A wafer shelf needs a bar that carries two plastic fingers on one upright. Take the upright's inner face, its middle and the bar's top as datum. At the bar, the upright is 10 mm wide and only its outer half is left, 2 to 4 mm behind the inner face; two M2 screws come through it from behind, 3 mm either side of the middle and 3.25 mm down. The fingers' heads are 6.5 mm wide, 6 mm long and 4 mm high, flush with the top. Their vertical M2 screws stand 38.3 mm either side and 1 mm in front of the inner face, and the fingers turn inward by 13.5° to point at the wafer's centre. A jam can load each finger with 14 N, about 15 mm inward of its screw. With four bars in each prealigner, 1,200 a year are made.

The fingers must point at the wafer's centre without being set by eye, so the bar itself is bent in plan: its ends stand square to the fingers, 13.5° off the middle. I mill this from 6061-T6 plate, 4 mm thick and 6.5 mm high.

Each end has a notch 6.56 mm wide and 4 mm deep. It fits the finger's head with 0.06 mm of play, so one screw is enough. Under it 2.5 mm remain for the M2 thread.

In the middle a 10.06 mm notch takes away the outer 2 mm. Bar and upright lap into each other, which keeps the bar level and its inner face flush. This leaves a thin section. With 14 N acting 30 mm beyond the upright's edge, the bending stress is 14 x 30 / (2 x 6.5² / 6) = 30 MPa. The same load twists the bar with 14 x 16 = 220 N mm, which adds a shear of about 30 MPa. The alloy carries both easily.

The model, in CadQuery:

```python
"""Crossbar. y = 0 on its inner face, z = 0 on top; its ends stand square to the fingers."""

import math
import cadquery as cq

BEAM_W = 10
RISER_Y = 160.5
RISER_T = 4
BAR_H = 6.5
BAR_SCREW_X, BAR_OVERHANG, BAR_BEND_R, BAR_END_R, BAR_CHAMFER, NOTCH_PLAY = 3, 5, 30, 0.8, 0.5, 0.06
FINGER_ANGLE = 13.5
FINGER_SCREW_R = 164
FINGER_H = 4
FINGER_HEAD = 6.5
FINGER_HEAD_L = 6


def both_sides(half):
    """An outline from its right half."""
    return half + [(-x, y) for x, y in reversed(half)]


def by_finger(a, b):
    """A point a across and b along the right finger, from its screw."""
    c, s = math.cos(math.radians(FINGER_ANGLE)), math.sin(math.radians(FINGER_ANGLE))
    r = FINGER_SCREW_R + b
    return a * c + r * s, r * c - a * s - RISER_Y


inner, outer = [by_finger(BAR_OVERHANG, b) for b in (-RISER_T / 2, RISER_T / 2)]
slope = math.tan(math.radians(FINGER_ANGLE))
half = [(inner[0] + inner[1] / slope, 0), inner, outer, (outer[0] + (outer[1] - RISER_T) / slope, RISER_T)]
bend_limit = (half[3][0] + inner[0]) / 2  # between the bends and the ends

bar = (
    cq.Workplane("XY")
    .polyline(both_sides(half))
    .close()
    .extrude(-BAR_H)
    .edges("|Z")
    .filter(lambda e: abs(e.Center().x) > bend_limit)
    .fillet(BAR_END_R)
    .edges("|Z")
    .filter(lambda e: abs(e.Center().x) < bend_limit)
    .fillet(BAR_BEND_R)
    .faces(">Z")
    .edges()
    .chamfer(BAR_CHAMFER)
)

notch = cq.Workplane("XY", origin=(0, RISER_T / 2, -BAR_H)).box(
    BEAM_W + NOTCH_PLAY, RISER_T / 2, BAR_H, centered=(True, False, False)
)
screws = (
    cq.Workplane("XZ")
    .pushPoints([(s * BAR_SCREW_X, -BAR_H / 2) for s in (-1, 1)])
    .circle(1)
    .extrude(-RISER_T)
)
bar = bar.cut(notch).cut(screws)

x, y = by_finger(0, 0)
for side in (-1, 1):
    finger = cq.Workplane("XY", origin=(side * x, y, 0)).transformed(rotate=(0, 0, -side * FINGER_ANGLE))
    bar = bar.cut(finger.rect(FINGER_HEAD + NOTCH_PLAY, FINGER_HEAD_L).extrude(-FINGER_H))
    bar = bar.cut(finger.circle(1).extrude(-BAR_H))

result = bar
```
